Inside a robot's upper arm a steel link pulls this part against a compression spring, with 5.6 to 11 kN over a stroke of 64 mm, at every swing of the shoulder; 25 are needed a year. It runs in a tube of 112 mm bore on a plastic sleeve, 106 mm inside and 62 mm long, held by two M3 screws, and the spring's ground end, 102 mm across, bears on its lower face. The link comes from below on the tube's axis, swings 5° each way, and ends in an eye 50 mm wide that reaches 27 mm past the axis of a 20 × 65 mm pin in a bearing 16 mm wide, while a fixed 12 mm conduit passes through 24.5 mm off the axis, at right angles to the link's swing.

The part is round with a flat thrust face, so it is turned from 6061-T6; slots and pin bore are milled after.

A rim 4 mm deep and 104 mm inside centres the spring. The lower 40 mm are solid to carry the pin, which sits 22 mm up. Above that a 5 mm wall continues to 64 mm, guiding the sleeve and leaving room for the link's eye.

The link's slot is 64 × 16.2 mm: the bearing fits with 0.2 mm of play, and the eye has 7 mm on each side for its swing, or 4.3 mm at the edges of its 12 mm thickness, as the slot's ends are round; the swing takes under 1 mm. The conduit gets a 19 × 15 mm window, which leaves at least 1.5 mm round it.

The pin's bore is blind and stops 1 mm short of that window. Its short side still holds 7.9 mm of pin, but the end chamfer of an ISO 2338 pin takes 3.5 mm of that and 4.4 mm bear: half the load gives 5500/(4.4 × 20) = 63 MPa, under a quarter of the alloy's yield of 276 MPa. A 6 mm vent lets air out as the pin is pressed in.

CAD program (build123d, mm):

```python
"""Piston. The spring's ground end bears on z = 0. The pin is pressed to the floor of its bore, short of the conduit's window."""

from types import SimpleNamespace as Sizes
from build123d import *

PITCH = {2: 0.4, 3: 0.5, 4: 0.7, 5: 0.8, 6: 1, 8: 1.25, 10: 1.5, 12: 1.75}
SUNK_BELOW = 0.4
SWIVEL = Sizes(ball=29, od=35, outer=12, inner=16)  # GE20-C at the piston, where the link swings by 5 degrees
LINK = Sizes(long=495, t=12, wide=12, eye_r=27, flats=50, pin=20, stop_at=98, stop_r=15, tight=0.03)
SPRING = Sizes(wire=16, od=102, coils=12.5, free=400, start=180, grind=0.1)  # 84 N/mm: 365 N m with the arm level, of the 680 that weight and payload ask
PISTON = Sizes(high=64, solid=40, wall=5, pin=22, pin_long=65, pin_end=16, vent=6, cup=4, r=53, sleeve_r=55.7, screw=(3, 8))
LINER = Sizes(bore=SPRING.od + 2, long=230, foot=13)
CONDUIT = Sizes(d=12, wall=1, at=(0, -24.5), window=(19, 15))  # 4.5 clear of the coils, which the liner lets shift by 1
DOWN = (Align.CENTER, Align.CENTER, Align.MAX)
LATHE = Plane(origin=(0, 0, 0), x_dir=(-1, 0, 0), z_dir=(0, 1, 0))  # sketch x is the radius, sketch y the height


def section(*corners, plane=LATHE):
    """Half section of a round piece from its corners (r, z); a third number chamfers that corner."""
    points = []
    for k, corner in enumerate(corners):
        here = Vector(corner[:2])
        neighbours = (corners[k - 1], corners[(k + 1) % len(corners)])
        points += [here + (Vector(n[:2]) - here).normalized() * corner[2] for n in neighbours] if len(corner) > 2 else [here]
    return plane * Face(Wire.make_polygon(points))


def radial(r, count, z):
    """Places round a barrel that look outward, half a step off the x axis."""
    return [Rot(0, 0, 360 * (k + 0.5) / count) * Pos(r, 0, z) * Rot(0, 90, 0) for k in range(count)]


def drill(places, d, depth, above=0):
    """Holes that go down from each place."""
    with Locations(*[place * Pos(0, 0, above) for place in places]):
        Cylinder(d / 2, depth + above, align=DOWN, mode=Mode.SUBTRACT)


def tap_blind(places, m, depth, run_out=3):
    """Blind threads, drilled some pitches deeper."""
    drill(places, m, depth)
    drill(places, m - PITCH[m], depth + run_out * PITCH[m])


PISTON_BORE = Pos(0, PISTON.r, PISTON.pin) * Rot(-90, 0, 0)
SLEEVE_SCREWS = [Rot(0, 0, 90) * place for place in radial(PISTON.sleeve_r - SUNK_BELOW, 2, PISTON.pin)]

p = PISTON
with BuildPart() as piston:
    revolve(section((0, 0), (LINER.bore / 2, 0), (LINER.bore / 2, -p.cup), (p.r + 1.5, -p.cup), (p.r + 1.5, 0), (p.r, 0), (p.r, p.high, 1),
                    (p.r - p.wall, p.high), (p.r - p.wall, p.solid), (0, p.solid)))
    with BuildSketch():
        SlotOverall(LINK.flats + 14, SWIVEL.inner + 0.2)
        with Locations(CONDUIT.at):
            SlotOverall(*CONDUIT.window)
    extrude(amount=p.solid, mode=Mode.SUBTRACT)
    drill([PISTON_BORE], LINK.pin, p.r + p.pin_end)
    drill([PISTON_BORE], p.vent, p.r - CONDUIT.at[1])
    tap_blind(SLEEVE_SCREWS, p.screw[0], p.screw[1] + 1)

result = piston.part
```
